A cart wheel's bearing housing is open at its end. It needs a closed lid that keeps out grinding dust, holds the bearing in place and lets grease in.

All depths count from the housing's end face:
- The housing is 222 across, with a 140 H7 bore.
- A loose steel ring, 126 to 139.7 across, must find its stop 6 inside the face. It pushes outward with up to 6 kN.
- The axle and its lock nut, 105 across, stand out by up to 6 and turn.
- Six M12 screws on a 190 circle, 60° apart with the first one level, pass through.
- A grease nipple M6 sits 48 above the centre.
- Lid and screw heads together have 65 of room.
- Yearly need: 72.

Everything about this lid is round, so I turn it from S355 bar and then drill it.

A spigot of 139.94 mm enters the bore by 6 mm, centres the lid and gives the ring its stop. The flange matches the housing at 222 mm and is 18 mm thick.

Inside, a 112 mm recess runs to 9 mm beyond the housing face. That clears the nut by 3.5 mm all round and the axle's end by 3 mm. The 9 mm wall left outside holds the M6 nipple thread, and grease enters the recess next to the bearing.

Six 13.5 mm holes pass the M12 screws. Their 12 mm heads bring the height to 30 mm. The 6 kN thrust is only 1 kN a screw. Paint goes on the outside only, so the spigot keeps its fit.

The part in OpenSCAD (millimetres):

```openscad
// Blind cover. z runs outward from the wheel's middle, so the housing's end face lies at z = 140; y points up.

$fn = 192;

PLATE = 10;
HEAVY = 20;
WHEEL_BOX = 90;  // from a wheel's middle to the webs on each side
BEARING = [80, 140, 33];
SEAT_FACE = WHEEL_BOX + PLATE + HEAVY;
HOUSING_FLANGE = 222;
COVER_AT = SEAT_FACE + 20;
COVER_T = 18;
COVER_SPIGOT = 6;
COVER_ROOM = [112, 9];
BOLT_CIRCLE = 190;
BOLT_HOLE = 13.5;  // for M12
SEAT_BOLTS = [0, 60, 120, 180];  // degrees
COVER_BOLTS = [240, 300];
NIPPLE_R = 48;
CHAMFER = 1;
eps = 0.01;

function polar(radius, angles) = [for (a = angles) radius * [cos(a), sin(a)]];

SEAT_HOLES = polar(BOLT_CIRCLE / 2, SEAT_BOLTS);
COVER_HOLES = polar(BOLT_CIRCLE / 2, COVER_BOLTS);

spigot = BEARING[1] - 0.06;
foot = COVER_AT - COVER_SPIGOT;
top = COVER_AT + COVER_T;
room = COVER_AT + COVER_ROOM[1];

module holes(d, points) {
    for (p = points)
        translate([p[0], p[1], foot - eps])
            cylinder(d = d, h = top - foot + 2 * eps);
}

module half_section() {
    polygon([
        [COVER_ROOM[0] / 2, foot + CHAMFER],
        [COVER_ROOM[0] / 2 + CHAMFER, foot],
        [spigot / 2 - CHAMFER, foot],
        [spigot / 2, foot + CHAMFER],
        [spigot / 2, COVER_AT],
        [HOUSING_FLANGE / 2 - CHAMFER, COVER_AT],
        [HOUSING_FLANGE / 2, COVER_AT + CHAMFER],
        [HOUSING_FLANGE / 2, top - CHAMFER],
        [HOUSING_FLANGE / 2 - CHAMFER, top],
        [0, top],
        [0, room],
        [COVER_ROOM[0] / 2, room]
    ]);
}

difference() {
    rotate_extrude() half_section();
    holes(BOLT_HOLE, concat(SEAT_HOLES, COVER_HOLES));
    holes(6, [[0, NIPPLE_R]]);
}
```
